We need the left foot of a 2.5 kg walking robot, 1,000 a year, for dry hard floors.

Datum: the point where the ankle's roll axis (y, pointing back) and pitch axis (x, pointing outboard) cross; z is up. The floor is at z = -22.5.

The foot rolls ±30° about y. Two 20 mm discs on that axis carry it, each with an 8 mm recess and four screw holes on a 14 mm circle, at left, right, top and bottom: M2 threads in the rear disc, pilot holes for 1.7 mm thread-forming screws in the front one. Both disc faces look forward, at y = 21.5 and y = -19.5. The rear disc drives, 3.4 N·m at stall; the front one turns freely.

Between the discs the lower leg's cheeks reach x = ±21, with a radius of 10.5 about the pitch axis. Their screw heads reach x = ±22.6 within a radius of 9.

Stay within 25 mm inboard, because of the other foot, and 150 mm overall length. The full 25 N may stand on any edge.

The foot must be a wide, flat sole with two upright faces to meet the discs. One piece of 1.5 mm aluminium 5052-H32, laser cut and folded, gives both: the two lugs are cut from the sole itself and folded up, so no joint lies in the load path.

The lugs are 22 mm wide and lie ahead of their disc faces. The rear one takes all the drive's torque: 3,400 / (1.5 x 22² / 6) = 28 MPa at its root.

The sole runs 76 mm forward, 59 back, 17.5 inboard and 51.5 outboard. The lugs leave two windows 23.6 mm wide in it, so all four edges are folded up as stiffening rims.

At 30° of roll the leg's cheek comes down to z = -19.6, and the sole's top at -21 clears it. The inner rim stands to z = -16 but dips to -18.5 beside the ankle, where the leg's screw heads pass.

CAD program (CadQuery, mm):

```python
"""Left foot. The left foot: a rimmed sole, with the two ankle lugs folded up out of it."""

from math import sqrt
import cadquery as cq

BOTH = (-1, 1)
T, THICK = 1.5, 2.0  # the foot's sheet, and a thicker one used at the hip, which here only sets ROLL_Y
R = T
RELIEF = 0.8
M2_CLEAR = 2.2
HORN_PCD = 14
HORN_EYE = 8
FORK = 19.5
ANKLE_Z = 22.5
CHEEK = 11  # half the width of a lug
ROLL_Y = 2 * FORK + THICK  # middle of a roll servo, behind the pitch axis
TOE, HEEL, FOOT_IN, FOOT_OUT = -76, 59, -17.5, 51.5


def at_x(x):
    """Workplane (y, z) of a wall from x to x + T."""
    return cq.Workplane("YZ", origin=(x, 0, 0))


def at_y(y):
    """Workplane (x, z) of a wall from y to y + T."""
    return cq.Workplane("XZ", origin=(0, y + T, 0))


def at_z(z):
    """Workplane (x, y) of a wall from z to z + T."""
    return cq.Workplane("XY", origin=(0, 0, z))


def fold(at, run, length):
    """An upward bend. It starts at the point `at` of the inner face, where the wall ends in the direction `run`."""
    run = cq.Vector(*run)
    along = run.cross(cq.Vector(0, 0, 1))
    c = sqrt(0.5)
    return (
        cq.Workplane(cq.Plane(origin=at, xDir=run, normal=along))
        .moveTo(0, 0)
        .lineTo(0, -T)
        .threePointArc(((R + T) * c, R - (R + T) * c), (R + T, R))
        .lineTo(R, R)
        .threePointArc((R * c, R - R * c), (0, 0))
        .close()
        .extrude(length / 2, both=True)
    )


top, lugs = T - ANKLE_Z, {-1: FORK, 1: ROLL_Y - FORK - T}
root, window, high = top + R, 55, -16
front, back, inner, outer = TOE + T + R, HEEL - T - R, FOOT_IN + T + R, FOOT_OUT - T - R
rim_from, rim_to, end_from, end_to = -67, 51, -9, 42

# sole
foot = (
    at_z(-ANKLE_Z)
    .polyline([(end_from, front), (end_to, front), (outer, rim_from), (outer, rim_to),
               (end_to, back), (end_from, back), (inner, rim_to), (inner, rim_from)])
    .close()
    .extrude(T)
)
for s, reach, end in ((-1, window, "<Y"), (1, window - 1.5, ">Y")):
    gap, lug = CHEEK + RELIEF, lugs[s] - R
    opening = (
        at_z(-ANKLE_Z)
        .polyline([(CHEEK, s * lug), (CHEEK, s * (lug - RELIEF)), (gap, s * (lug - RELIEF)), (gap, s * reach),
                   (-gap, s * reach), (-gap, s * (lug - RELIEF)), (-CHEEK, s * (lug - RELIEF)), (-CHEEK, s * lug)])
        .close()
        .extrude(T)
        .edges("|Z").edges(end).fillet(gap - 0.2)
    )
    foot = foot.cut(opening)

# ankle lugs, each with the eye and four screw holes that meet a horn or an idler
for s in BOTH:
    cheek = (
        at_y(lugs[s] if s > 0 else -lugs[s] - T)
        .moveTo(-CHEEK, root)
        .lineTo(CHEEK, root)
        .lineTo(CHEEK, 0)
        .threePointArc((0, CHEEK), (-CHEEK, 0))
        .close()
        .pushPoints([(0, 0)]).circle(HORN_EYE / 2)
        .polarArray(HORN_PCD / 2, 0, 360, 4).circle(M2_CLEAR / 2)
        .extrude(T)
    )
    foot = foot.union(fold((0, s * (lugs[s] - R), top), (0, s, 0), 2 * CHEEK)).union(cheek)

# toe and heel rims
for s, y, wall in ((-1, front, TOE), (1, back, HEEL - T)):
    rim = (
        at_y(wall)
        .polyline([(end_from, root), (end_to, root), (end_to, root + 0.5),
                   (end_to - 5, high), (end_from + 3, high), (end_from, root + 0.5)])
        .close()
        .extrude(T)
        .edges("|Y").edges(">Z").fillet(2)
    )
    foot = foot.union(fold(((end_from + end_to) / 2, y, top), (0, s, 0), end_to - end_from)).union(rim)

# side rims
for s, x in ((-1, inner), (1, outer)):
    foot = foot.union(fold((x, (rim_from + rim_to) / 2, top), (s, 0, 0), rim_to - rim_from))

inner_rim = (
    at_x(FOOT_IN)
    .polyline([(rim_from, root), (rim_to, root), (rim_to, high), (12, high),
               (8, -18.5), (-16, -18.5), (-20, high), (rim_from, high)])
    .close()
    .extrude(T)
    .edges("|X").edges(">Z").edges("<Y or >Y").fillet(1.5)
)
outer_rim = (
    at_x(FOOT_OUT - T)
    .polyline([(rim_from, root), (rim_to, root), (rim_to, root + 1), (17, -9), (8, -9),
               (3, -11), (-20, -11), (-25, -9), (-34, -9), (rim_from, root + 1)])
    .close()
    .pushPoints([((-30 + 15) / 2, -15.2)]).slot2D(15 + 30 + 2.6, 2.6)
    .extrude(T)
    .edges("|X").edges(">Z").edges("<Y or >Y").fillet(3)
    .edges("|X").edges(cq.selectors.BoxSelector((FOOT_OUT - T, -26, -10), (FOOT_OUT, 9, -8))).fillet(2)
)

result = foot.union(inner_rim).union(outer_rim)
```
